Design the frame of a pool robot's lift-out filter: 3 litres of wet debris, 3 kg, lifted by hand; 30,000 a year. The cloth is chosen: woven polyester, 150 micron, 0.3 thick.

Datum: x from the centre plane, y from midway between the axles, z from the pool floor.
- Water rises through a neck, outside 95.2 × 35.2, centred on x 30, y −75, top at z 84.
- The filter rests on a rib at y 8, z 70.
- A silicone flap, 94 × 32 × 3, shuts the inlet; it is screwed at x 71, y −81.5 and −68.5.
- The lid lies on a plane at z 254, falling 3.8° to the front. Its rib, 210.4 wide from y −115.2 to 39.2 with bowed sides, reaches 13.3 below that plane.
- A handle turns on 3 mm pins at y −37.7, 19 below the plane (39 forward along it from y 0).
- Behind stands the pump, 80 across at y 84. The opening above is 238 wide.

PP shrugs off chlorine and dirt. The frame is moulded over four cut panels of cloth, so no edge can come loose, and its walls back the cloth against the outward flow.

Each wall has two large windows, about 620 cm² in all. The 10 mm pillar between them has a rib behind it for when the cloth clogs. Walls are 2.2 thick and lean outward, which frees the part from its mould and guides it into the robot. Below the collar it holds about 3.4 litres.

A flared socket finds the neck. Above it a riser carries the inlet up to z 160, where the flap seats, so settled dirt doesn't lie against the flap until the basket is about half full.

The collar is 216 wide and follows the lid's rib with 0.6 of play. The rib dips 3 mm into it, so small errors in height don't open a gap. Behind the collar, two tabs with finger holes pass either side of the pump.

The part in FreeCAD (millimetres):

```python
"""Basket."""

import math
import FreeCAD as App
import Part
from FreeCAD import Vector

DRAFT = 0.6  # degrees, on deep walls and bosses
SLOPE = math.tan(math.radians(DRAFT))
UP, DOWN = Vector(0, 0, 1), Vector(0, 0, -1)
SIDES = (1, -1)  # left, right
SMALL_PILOT = 2.3
SMALL_BOSS = 6.6
SPIGOT_D, SQUEEZE = 6, 0.84  # rubber sits on spigots that stop its screws at this share of its thickness
PIN_D = 3
PIN_PLAY = 0.3
DECK_Z, DECK_TILT = 254, 3.8
DECK = App.Placement(Vector(0, 0, DECK_Z), App.Rotation(Vector(1, 0, 0), DECK_TILT))
NECK, NECK_Z, DUCT_WALL = (-15, 75, -90, -60), (62, 84), 2.6
BASKET_WALL, BASKET_R, BASKET_Z = 2.2, 6, (70, 230)
BASKET_FOOT, BASKET_HEAD, COLLAR = (-86, 86, -104, 28), (-96, 96, -108, 38), (-108, 108, -118, 42)
COLLAR_BOWS, COLLAR_ROUNDS = (520, 900, 3000), (24, 14)  # radii of its sides, front and rear, and of its front and rear corners
COLLAR_TOP = -10.3
SHELF = -23.5
BEAD_W = 2.6
BEAD_H = 3
GRIP_TAB, GRIP_HOLE, GRIP_TAB_H = (46, 102, 30, 75), (55, 93, 49, 67), 10
WINDOW_Z, END_WINDOWS, SIDE_WINDOWS, PILLAR_W = (80, 200), (77, 84), (57, 60), 10  # two windows a wall: half their span at the bottom and at the top
SIDE_PILLAR_Y, MESH_T, MESH_LAP = -37, 0.3, 3
CHIMNEY_TOP, INLET_FLAP_T, FLAP_SCREWS = 160, 3, [(71, -81.5), (71, -68.5)]
HANDLE = (-39, -19)


def outline(corners, r):
    """The wire of a polygon with its corners rounded to r."""
    arcs = []
    for i, p in enumerate(corners):
        a = (corners[i - 1] - p).normalize()
        b = (corners[(i + 1) % len(corners)] - p).normalize()
        half = a.getAngle(b) / 2
        reach = r / math.tan(half)
        arcs.append((p + a * reach, p + (a + b).normalize() * (r / math.sin(half) - r), p + b * reach))
    edges = []
    for i, arc in enumerate(arcs):
        edges.append(Part.Arc(*arc).toShape())
        edges.append(Part.LineSegment(arc[2], arcs[(i + 1) % len(arcs)][0]).toShape())
    return Part.Wire(edges)


def oblong(x0, x1, y0, y1, r, z, inset=0):
    """A rectangle with round corners at height z, made smaller all round by inset."""
    x0, x1, y0, y1 = x0 + inset, x1 - inset, y0 + inset, y1 - inset
    return outline([Vector(x0, y0, z), Vector(x1, y0, z), Vector(x1, y1, z), Vector(x0, y1, z)], r - inset)


def tapered(*sections):
    """The solid that runs straight from each section to the next."""
    return Part.makeLoft(list(sections), True, True)


def post(tip, way, d, long):
    """A drafted boss: d across at its tip, and wider toward its root, which lies along way."""
    return Part.makeCone(d / 2, d / 2 + long * SLOPE, long, tip, way)


def pilot(mouth, way, d, deep):
    """A drafted hole for a thread-forming screw, with its lead-in."""
    r = d / 2 + 0.07
    points = [(0, 0), (r + 0.45, 0), (r, 0.6), (r - deep * SLOPE * 0.9, deep), (0, deep), (0, 0)]
    hole = Part.Face(Part.makePolygon([Vector(x, 0, z) for x, z in points])).revolve(Vector(), UP, 360)
    return hole.transformed(App.Placement(mouth, App.Rotation(UP, way)).toMatrix())


def both_sides(shape):
    return [shape, shape.mirror(Vector(), Vector(1, 0, 0))]


def under_deck(w, deep=400):
    """All that lies below the deck's height w, down to a depth."""
    return Part.makeBox(600, 600, deep, Vector(-300, -300, w - deep)).transformed(DECK.toMatrix())


def edges_at(shape, w):
    """The edges that lie at the deck's height w."""
    to_deck = DECK.inverse()
    return [e for e in shape.Edges if all(abs(to_deck.multVec(v.Point).z - w) < 0.001 for v in e.Vertexes)]


def collar_plan(z, inset=0, ends=COLLAR[2:]):
    """The basket's collar from above: bowed like a barrel, with round corners."""
    half, front, rear = COLLAR[1] - inset, ends[0] + inset, ends[1] - inset
    side, *bows = (r - inset for r in COLLAR_BOWS)
    x = half - (rear - front) ** 2 / (8 * side)
    y0, y1 = front + x**2 / (2 * bows[0]), rear - x**2 / (2 * bows[1])
    middle = Vector(half, (front + rear) / 2, z)
    flank = Part.Circle(Vector(x, y0, z), middle, Vector(x, y1, z))
    rounds = []
    for y, tip, r in zip((y0, y1), (front, rear), COLLAR_ROUNDS):
        r = max(r - inset, 2)
        corner = Vector(x, y, z)
        end = Part.Circle(Vector(-x, y, z), Vector(0, tip, z), corner)
        # the round's centre lies r inside both bows
        a, b = flank.Center, end.Center
        ra, rb = flank.Radius - r, end.Radius - r
        span = b - a
        gap = span.Length
        along = (ra**2 - rb**2 + gap**2) / (2 * gap)
        off = math.sqrt(ra**2 - along**2)
        centres = [a + span * (along / gap) + UP.cross(span) * (s * off / gap) for s in SIDES]
        centre = min(centres, key=lambda p: (p - corner).Length)
        rounds.append([centre + way.normalize() * r for way in (centre - a, corner - centre, centre - b)])
    (f0, f1, f2), (r0, r1, r2) = rounds
    right = [f2, f1, f0, middle, r0, r1, r2]
    left = [Vector(-p.x, p.y, p.z) for p in reversed(right)]
    points = right + [Vector(0, rear, z)] + left + [Vector(0, front, z), f2]
    return Part.Wire([Part.Arc(*points[i:i + 3]).toShape() for i in range(0, len(points) - 1, 2)])


def basket_body(inset=0):
    low, high = BASKET_Z

    def section(z):
        sides = [a + (b - a) * (z - low) / (high - low) for a, b in zip(BASKET_FOOT, BASKET_HEAD)]
        return oblong(*sides, BASKET_R, z, inset)

    return tapered(section(low + inset), section(high + 30))


def basket_collar(inset=0):
    return tapered(collar_plan(210, inset + 0.5), collar_plan(260, inset - 0.1)).cut(under_deck(SHELF - BASKET_WALL + inset))


def collar_bead():
    """The rolled edge round the top of the collar, narrower at the rear, where it passes the pump's grille."""
    ends = (COLLAR[2], COLLAR[3] - 2)
    bead = tapered(collar_plan(220, 0.3 - BEAD_W, ends), collar_plan(260, -0.1 - BEAD_W, ends))
    bead = bead.common(under_deck(COLLAR_TOP, BEAD_H)).removeSplitter()
    return bead.makeFillet(BEAD_H * 0.6, edges_at(bead, COLLAR_TOP))


def grip_tab():
    """The left finger grip behind the collar: a tray, open below, with a hole for two fingers."""
    top, low = COLLAR_TOP - 0.5, COLLAR_TOP - GRIP_TAB_H
    tab = tapered(oblong(*GRIP_TAB, 11, 230, 0.2), oblong(*GRIP_TAB, 11, 255, -0.1)).common(under_deck(top, top - low))
    tab = tab.cut(tapered(oblong(*GRIP_HOLE, 6, 230, 0.15), oblong(*GRIP_HOLE, 6, 255, -0.15))).removeSplitter()
    tab = tab.makeFillet(1.5, edges_at(tab, top))
    return tab.cut(tapered(oblong(*GRIP_TAB, 11, 230, 2), oblong(*GRIP_TAB, 11, 255, 2.3)).common(under_deck(top - 2.6)))


def basket_faces():
    """The placements of the basket's front, back, left and right, each with y up its slope and z outward."""
    (low, high), places = BASKET_Z, []
    for k, way in ((2, Vector(0, -1, 0)), (3, Vector(0, 1, 0)), (1, Vector(1, 0, 0)), (0, Vector(-1, 0, 0))):
        foot, lean = abs(BASKET_FOOT[k]), (abs(BASKET_HEAD[k]) - abs(BASKET_FOOT[k])) / (high - low)
        middle = Vector(0, SIDE_PILLAR_Y * abs(way.x), sum(WINDOW_Z) / 2)
        x_dir, z_dir = UP.cross(way), (way - Vector(0, 0, lean)).normalize()
        turn = App.Rotation(x_dir, z_dir.cross(x_dir), z_dir, "ZXY")
        places.append(App.Placement(middle + way * (foot + lean * (middle.z - low)), turn))
    return places


def basket_windows(out=1):
    """For each wall, its two windows as prisms that run level through it."""
    half, post_half, windows = (WINDOW_Z[1] - WINDOW_Z[0]) / 2, PILLAR_W / 2, []
    for place, (low, high) in zip(basket_faces(), (END_WINDOWS, END_WINDOWS, SIDE_WINDOWS, SIDE_WINDOWS)):
        way = place.Rotation.multVec(UP)
        way = Vector(way.x, way.y, 0).normalize()
        corners = [(post_half, -half), (low, -half), (high, half), (post_half, half)]
        for s in SIDES:
            wire = outline([place.multVec(Vector(s * u, v, -BASKET_WALL - 1)) for u, v in corners], 3)
            windows.append(Part.Face(wire).extrude(way * (BASKET_WALL + 1 + out)))
    return windows


def chimney(grow=0):
    """The room inside the basket's inlet: a socket for the chassis's neck, with a flared mouth, and a riser above it."""
    gap, step, low = DUCT_WALL + 0.6 + grow, NECK_Z[1] + grow, BASKET_Z[0]
    mouth = oblong(*NECK, 6, low + 1, -gap - 1.6) if grow > 2 else oblong(*NECK, 6, low - 1, -gap - 2.6)
    socket = tapered(mouth, oblong(*NECK, 6, low + 4 + grow / 2, -gap - 0.1), oblong(*NECK, 6, step, -gap + 0.2))
    riser = tapered(oblong(*NECK, 6, step - 1, -grow), oblong(*NECK, 6, CHIMNEY_TOP - BASKET_WALL + grow, 0.9 - grow))
    return socket.fuse(riser).removeSplitter()


def chimney_mouth():
    return Part.Face(oblong(NECK[0] + 2, NECK[1] - 10, NECK[2] + 2, NECK[3] - 2, 4, CHIMNEY_TOP - 5)).extrude(Vector(0, 0, 6))


def flap_seats():
    return [Vector(x, y, CHIMNEY_TOP + INLET_FLAP_T * SQUEEZE) for x, y in FLAP_SCREWS]


def handle_axis():
    return DECK.multVec(Vector(0, *HANDLE))


def mesh_corners(windows):
    (low, high), half = (u + MESH_LAP for u in windows), (WINDOW_Z[1] - WINDOW_Z[0]) / 2 + MESH_LAP
    return [Vector(-low, -half, 0), Vector(low, -half, 0), Vector(high, half, 0), Vector(-high, half, 0)]


def mesh_panel(windows):
    # Woven polyester mesh of 150 micron, drawn as a plain sheet
    return Part.Face(outline(mesh_corners(windows), 3)).extrude(Vector(0, 0, MESH_T))


def mesh_places():
    """The mesh lies on the mould's core and the basket is moulded over it, so that the frame backs it against the flow and the ribs lock it in."""
    return [face * App.Placement(Vector(0, 0, -BASKET_WALL), App.Rotation()) for face in basket_faces()]


def mesh_panels():
    return [mesh_panel(windows).transformed(place.toMatrix()) for place, windows in zip(mesh_places(), (END_WINDOWS, END_WINDOWS, SIDE_WINDOWS, SIDE_WINDOWS))]


basket = basket_body().fuse(basket_collar()).removeSplitter()
basket = basket.common(under_deck(COLLAR_TOP))
basket = basket.fuse([collar_bead(), *both_sides(grip_tab())]).removeSplitter()
basket = basket.cut([basket_body(BASKET_WALL), basket_collar(BASKET_WALL)])
basket = basket.fuse(chimney(BASKET_WALL)).removeSplitter()
basket = basket.cut([chimney(), chimney_mouth()])
for seat in flap_seats():
    basket = basket.fuse([post(seat, DOWN, SPIGOT_D - 0.1, 3), post(seat + DOWN * 13, UP, SMALL_BOSS, 9.5)]).removeSplitter()
    basket = basket.cut(pilot(seat, DOWN, SMALL_PILOT, 11))
half = [(PILLAR_W / 2 - 0.2, 0.2), (PILLAR_W / 2 - 0.5, -0.9), (1.6, -1), (0.6, -3.8)]
points = [Vector(s * u, -68.5, v - BASKET_WALL) for s in SIDES for u, v in half[::s]]
stiffener = Part.Face(Part.makePolygon(points + points[:1])).extrude(Vector(0, 139, 0))
basket = basket.fuse([stiffener.transformed(face.toMatrix()) for face in basket_faces()]).removeSplitter()  # behind each pillar, against the suction on a clogged mesh
basket = basket.cut(basket_windows() + mesh_panels())
pin_hole = Part.makeCylinder((PIN_D + PIN_PLAY) / 2, 5, handle_axis() + Vector(COLLAR[1] - 3.5, 0, 0), Vector(1, 0, 0))
basket = basket.cut(both_sides(pin_hole))

result = basket.removeSplitter()
Part.show(result)
```
